When a stacker's forks catch on something while lowering, the lift chain goes slack and can climb off its pulley. This part prevents that, and does the same for a 5 mm sensor lead beside the chain. All sizes run from the pulley's axis and the mast's middle. The pulley is 106 mm in diameter; the chain's outside runs at a radius of 53.5 mm, between 58 and 78 mm from the mast's middle, and the lead runs at 94 mm. The mast's steel top plate is 91 mm above the axis, and the fork carriage passes 65 mm behind it. The part carries no steady load. We need 400 a year.

A slack chain has to be kept down over the top of the pulley, where it would lift out. The keeper is a block under the top plate with an arch cut in it, plasma-cut from 31.75 mm S355 and welded in place.

The arch has a radius of 56.5 mm. That leaves 3 mm over the chain and 3.5 mm over the pulley's rim, less than the lead's 5 mm, so neither can escape. The block is 116 mm long and 62 mm high, which wraps the arch about 118 degrees round the pulley and stays 7 mm clear of the carriage.

The thickness lets one plate span from 66 to 98 mm from the mast's middle. It covers more than half the chain's width and the whole lead.

The model, in FreeCAD:

```python
"""Chain keeper. Origin: the pulley's axis, 66 mm out from the mast's middle, at the keeper's inner face; y is up, z points outward."""

import FreeCAD as App
import Part
from FreeCAD import Vector

T19 = 19.05
T32 = 31.75
MAST_TOP = 2150
INNER_Z = (112, MAST_TOP - T19)
CHAIN_R = 46
CHAIN_H = 15
PULLEY_Z = 2040
KEEPER_SIZE = (116, 62)
KEEPER_GAP = 3

width, height = KEEPER_SIZE
top = INNER_Z[1] - PULLEY_Z
keeper = Part.makeBox(width, height, T32, Vector(-width / 2, top - height, 0))
keeper = keeper.cut(Part.makeCylinder(CHAIN_R + CHAIN_H / 2 + KEEPER_GAP, T32))

result = keeper
Part.show(result)
```
